- Rotating hub that holds six nylon tufts, 3.1 mm thick and held by anchor wires, which sweep a circle of 55 mm radius on the floor.
- Heights run from the floor. The hub turns in a recess 48 mm across with its roof at 14 mm. Nothing hard may hang lower than 2 mm.
- Drive: hexagonal spindle end, 5 mm across flats, from 5.6 to 10.8 mm, with a pilot hole for a 2.2 mm tapping screw (head 4.2 mm across, 1.8 mm high).
- The spindle's bush, 10 mm across, ends at 11 mm. Hair must be kept away from it.
- 150 rpm, 3 mN·m; wet dust and knocks against furniture legs.
- 200,000 a year, two in each robot.

Knocks and damp suit polypropylene, which is tough and grips the tufts' anchor wires. The hub is 30 mm across and spans 2.5 to 12.5 mm above the floor.

Six holes, 3 mm wide and 5 mm deep, start 6.6 mm up on the rim and point 24° downward, so the tufts press on the floor and bend flat. Slanted outward all round, they would need six side cores in the mould; drilling in a jig is simpler. Blocks inside the rim give the drill solid material.

A hexagonal socket, 5.15 mm across flats, takes the torque. The screw's head sits in a recess 1.9 mm deep, out of reach of the floor.

The skirt rises 1.5 mm past the end of the bush, so hair has to climb over it before it reaches the bearing. Inside, the hub is hollow, with a skirt wall of about 1.5 mm.

The model, in build123d:

```python
"""Brush hub."""

from math import radians, tan
from build123d import *

THIN = 1.5
DRAFT = 1
CORE_DRAFT = 0.6
LEAD_IN = 0.3
SMALL_HOLE = 2.5
SMALL_SEAT = 4.8
HUB_R = 15
HUB_DOME_R = 10.3
HUB_UNDER = 2.5
HUB_FACE = 4
HUB_TOP = 12.5
TUFTS = 6
TUFT_D = 3
TUFT_Z = 6.6
TUFT_DROOP = 24
TUFT_DEPTH = 5
HEX_AF, HEX_Z, HUB_SCREW_Z = 5, (5.6, 10.8), 4.4
CUT = Mode.SUBTRACT
ORIGIN = [(0, 0)]


def lean(height, draft=DRAFT):
    return abs(height) * tan(radians(draft))


def outline(*corners):
    """A closed outline through corners (u, v) or (u, v, fillet radius)."""
    with BuildSketch() as sketch:
        Polygon(*[corner[:2] for corner in corners], align=None)
        for u, v, *radius in corners:
            if radius:
                fillet(sketch.vertices().sort_by_distance((u, v, 0))[0], radius[0])
    return sketch.sketch


def panel(xs, ys, radius=0, grow=0):
    """A rectangle between two x and two y, grown all round."""
    corner = (radius + grow,) if radius else ()
    x0, x1, y0, y1 = min(xs) - grow, max(xs) + grow, min(ys) - grow, max(ys) + grow
    return outline((x0, y0, *corner), (x1, y0, *corner), (x1, y1, *corner), (x0, y1, *corner))


def place(solid, places, mode):
    with Locations(*places):
        add(solid, mode=mode)


def turned(corners, places=ORIGIN, mode=Mode.ADD):
    """Revolves a section (r, z) about an upright axis at each place."""
    place(revolve(Plane.XZ * outline(*corners), Axis.Z, mode=Mode.PRIVATE), places, mode)


def drafted(sketch, z0, z1, places=ORIGIN, mode=Mode.ADD, draft=DRAFT, blend=0):
    """Extrudes an outline from z0, where it has its size, to z1; it narrows on the way, and blend rounds its far edge."""
    solid = extrude(sketch, abs(z1 - z0), dir=(0, 0, 1), taper=draft, mode=Mode.PRIVATE)
    if blend:
        solid = solid.fillet(blend, solid.faces().sort_by(Axis.Z)[-1].edges())
    place(Pos(0, 0, z0) * (solid if z1 > z0 else solid.mirror(Plane.XY)), places, mode)


def bore(places, mouth, end, d, draft=0, lead=LEAD_IN):
    """A hole, d across behind the lead-in at its mouth."""
    way = 1 if end > mouth else -1
    start = [(d / 2 + lead, mouth), (d / 2, mouth + way * lead)] if lead else [(d / 2, mouth)]
    turned([(0, mouth), *start, (d / 2 - lean(end - mouth, draft), end), (0, end)], places, CUT)


def hexagon(across_flats):
    with BuildSketch() as sketch:
        RegularPolygon(across_flats / 2, 6, major_radius=False)
    return sketch.sketch


def tuft_seats():
    """The mouth of each tuft hole; local x points outward along the hole."""
    return [Rot(0, 0, 360 * k / TUFTS) * Pos(HUB_R, 0, TUFT_Z) * Rot(0, TUFT_DROOP, 0) for k in range(TUFTS)]


drilled = True

inside, boss_top = HUB_FACE + THIN, HEX_Z[1] - 0.1
with BuildPart() as hub:
    turned([(0, HUB_UNDER), (4, HUB_UNDER), (HUB_DOME_R - 1.5, HUB_UNDER + 0.5, 2), (HUB_DOME_R, HUB_FACE), (HUB_R, HUB_FACE, 0.6), (HUB_R + 0.15, HUB_TOP),
            (HUB_R - 1.3, HUB_TOP), (HUB_R - 1.5, inside), (HUB_DOME_R - 0.8, inside), (HUB_DOME_R - 2, inside - 0.8), (4.4, inside - 0.8), (4.3, boss_top), (0, boss_top)])
    drafted(panel((8.6, HUB_R - 0.8), (-2.2, 2.2)), HUB_FACE + 0.5, boss_top + 0.6, [Rot(0, 0, 360 * k / TUFTS) for k in range(TUFTS)], draft=CORE_DRAFT)
    drafted(hexagon(HEX_AF + 0.15), boss_top, HEX_Z[0], mode=CUT, draft=CORE_DRAFT)
    bore(ORIGIN, HUB_UNDER, HUB_SCREW_Z, SMALL_SEAT, lead=0)
    bore(ORIGIN, HUB_SCREW_Z, HEX_Z[0], SMALL_HOLE, lead=0)
    if drilled:
        radius = TUFT_D / 2
        hole = revolve(outline((2, 0), (2, radius), (-TUFT_DEPTH, radius), (-TUFT_DEPTH - radius / tan(radians(59)), 0)), Axis.X, mode=Mode.PRIVATE)
        place(hole, tuft_seats(), CUT)

result = hub.part
```
